- Keeps a lift arm on the end of its shaft, and a stop pin in the arm.
- Datums: the shaft's axis and the arm's outer face.
- The arm's hub is 52 mm across and 9 thick, aluminium, pressed onto a 10 mm hexagon. The steel shaft ends flush with the arm's face.
- The stop pin is 6 mm thick, 20 mm from the axis, and also ends flush.
- A gas spring 15 mm thick swings past outside. Its middle is 10 mm out from the face and comes as near as 35 mm to the axis.
- The arm's torque goes through the hexagon, not through this part. If the crawler swings on its hoist, the arm may be pushed outward with 150 N.
- Out in the sewage. 100 a year.

A flat disc is enough: arm, shaft and pin all end in one plane. I turn it from aluminium bar, 6 mm thick, and anodise it black.

Its diameter has two limits. To cover the pin it must reach 20 + 3 = 23 mm from the axis. The spring's edge comes to 35 - 7.5 = 27.5 mm. A radius of 25 mm covers the pin by 2 and clears the spring by 2.5. The outer edge has a 1.5 mm chamfer.

A countersunk M5 screw in the middle goes into the shaft's end and takes the outward push: 150 N on 14 mm² is 11 N/mm². Six countersunk M3 screws on a 36 mm circle tie the cap to the arm, so the arm can't creep along its hexagon. All heads lie flush, since the spring passes close by.

The part in CadQuery (millimetres):

```python
"""Hub cap."""

import math
import cadquery as cq

CLEAR = {2: 2.4, 2.5: 2.9, 3: 3.4, 4: 4.5, 5: 5.5, 6: 6.6, 8: 9, 10: 11}
HUB_CAP_D, HUB_CAP_T = 50, 6
HUB_SCREWS = [(18 * math.cos(a), 18 * math.sin(a)) for a in (math.radians(30 + 60 * k) for k in range(6))]


def countersunk(places, m):
    """For ISO 10642: 90 degrees, 2.24 d across."""
    return places.cskHole(CLEAR[m], 2.24 * m, 90)


cap = cq.Workplane("XY").circle(HUB_CAP_D / 2).extrude(HUB_CAP_T)
cap = cap.faces(">Z").edges().chamfer(1.5)
cap = countersunk(cap.faces(">Z").workplane(origin=(0, 0, HUB_CAP_T)), 5)
cap = countersunk(cap.faces(">Z").workplane(origin=(0, 0, HUB_CAP_T)).pushPoints(HUB_SCREWS), 3)

result = cap
```
